In the bolted frame of a small field robot, this member ties two side rails together and supports a lengthwise beam and an antenna mast. The rails' inner faces are 762 mm apart. Each has 8.2 mm slots with 4 mm lips at 19.05 and 57.15 mm above its underside, and 7 mm key holes opposite. Measured from the member's left end, the beam meets its front face at 333.25 mm with two M8 threads, and the mast stands behind it at 400.3 mm on two M8 screws, all at those same two heights. The beam pushes up or down with about 800 N. A floor below and a panel in front are fixed to it at places that may change. It works outdoors; two are needed a year.

The ends must meet two slots one above the other, and other equipment must be free to move, so I use T-slot profile of 38.1 x 76.2 mm in aluminium 6063-T6, stood on edge. It is sawn to 762 mm.

Both cores are tapped M8, 25 mm deep, at each end. The four screw heads sit in the rails' slots and are tightened through the key holes.

Two pairs of 9 mm holes go straight through the 38.1 mm thickness, at 333.25 and 400.3 mm. Through screws hold the beam and mast positively, where nuts in a slot could slide sideways.

The beam's 800 N bends the member with 800 x 0.333 x 0.429 / 0.762 = 150 N m. Even with a quarter of a solid bar's section modulus, 9,200 mm³, that is only 16 MPa. The open slots take the floor's and panel's nuts at any place.

CAD program (CadQuery, mm):

```python
"""Mast cross member.

It is drawn on end: z runs along it from its left end, y is up from its mid-height, and x points to the front.
"""

import cadquery as cq

# 15 series
U = 38.1
SLOT, LIP, ROOM, SHOULDER, DEPTH = 8.2, 4, 20, 6.2, 12.3
CORE, THREAD, END_SCREW = 6.8, 8, 25
PROFILE_R = 3
LINE_W, LINE_DEPTH = 2.4, 0.25  # the fine lines beside each slot of the 15 series
CORNER_VOID, CORNER_VOID_AT, SKIN = 5, 14.4, 3.1  # hollows of the 15 series
CLEAR = 9
CHASSIS_W = 838.2
INNER_Y = CHASSIS_W / 2 - U
AXLE_SHOULDER = -113
ARM_T = 10
WHEEL_OFFSET = ARM_T - AXLE_SHOULDER
HANGER_T = 20
NOSE_W = 6 * U
BEAM_OFFSET = (NOSE_W - U) / 2
STEER_Y = -WHEEL_OFFSET - HANGER_T  # the robot's steering axis, from the frame's centreline; minus is left
SPINE_Y = STEER_Y + BEAM_OFFSET  # the middle of the lengthwise beam, from the frame's centreline
MAST_GAP = 0.5
MAST_Y = (U + MAST_GAP) / 2
CROSS_L = 2 * INNER_Y

half = U / 2
middles = (-half, half)
cores = [(0, y) for y in middles]
floor = ROOM / 2 - (DEPTH - SHOULDER)

part = cq.Workplane("XY").rect(U, 2 * U).extrude(CROSS_L).edges("|Z").fillet(PROFILE_R)

# A slot and its fine lines, with the mouth at the origin and facing +x
side = [(1, SLOT / 2), (-LIP, SLOT / 2), (-LIP, ROOM / 2), (-SHOULDER, ROOM / 2), (-DEPTH, floor)]
slot = cq.Workplane("XY").polyline(side + [(u, -v) for u, v in side[::-1]]).close()
line = 0.3 * U
for v in (-line, line):
    slot = slot.polyline([(-LINE_DEPTH, v), (LINE_DEPTH, v - LINE_W), (LINE_DEPTH, v + LINE_W)]).close()
slot = slot.extrude(CROSS_L)

faces = [(way * half, y, 90 - 90 * way) for y in middles for way in (-1, 1)]
faces += [(0, way * U, 90 * way) for way in (-1, 1)]
for x, y, angle in faces:
    part = part.cut(slot.rotate((0, 0, 0), (0, 0, 1), angle).translate((x, y, 0)))

part = part.cut(cq.Workplane("XY").pushPoints(cores).circle(CORE / 2).extrude(CROSS_L))

corner_voids = (
    cq.Workplane("XY")
    .rarray(2 * CORNER_VOID_AT, 2 * (half + CORNER_VOID_AT), 2, 2)
    .rect(CORNER_VOID, CORNER_VOID)
    .extrude(CROSS_L)
    .edges("|Z")
    .fillet(1)
)
part = part.cut(corner_voids)

# The hollow between the two cells
quarter = [(half - SKIN, SHOULDER), (ROOM / 2, SHOULDER), (floor, DEPTH)]
upper = quarter + [(-u, v) for u, v in quarter[::-1]]
middle_void = (
    cq.Workplane("XY")
    .polyline(upper + [(u, -v) for u, v in upper[::-1]])
    .close()
    .extrude(CROSS_L)
)
part = part.cut(middle_void)

# Holes across the profile
cross_holes = [(y, INNER_Y + at) for at in (SPINE_Y, MAST_Y) for y in middles]
part = part.cut(cq.Workplane("YZ").pushPoints(cross_holes).circle(CLEAR / 2).extrude(U, both=True))

# Tapped cores
for z in (0, CROSS_L - END_SCREW):
    threads = cq.Workplane("XY", origin=(0, 0, z)).pushPoints(cores).circle(THREAD / 2).extrude(END_SCREW)
    part = part.cut(threads)

result = part
```
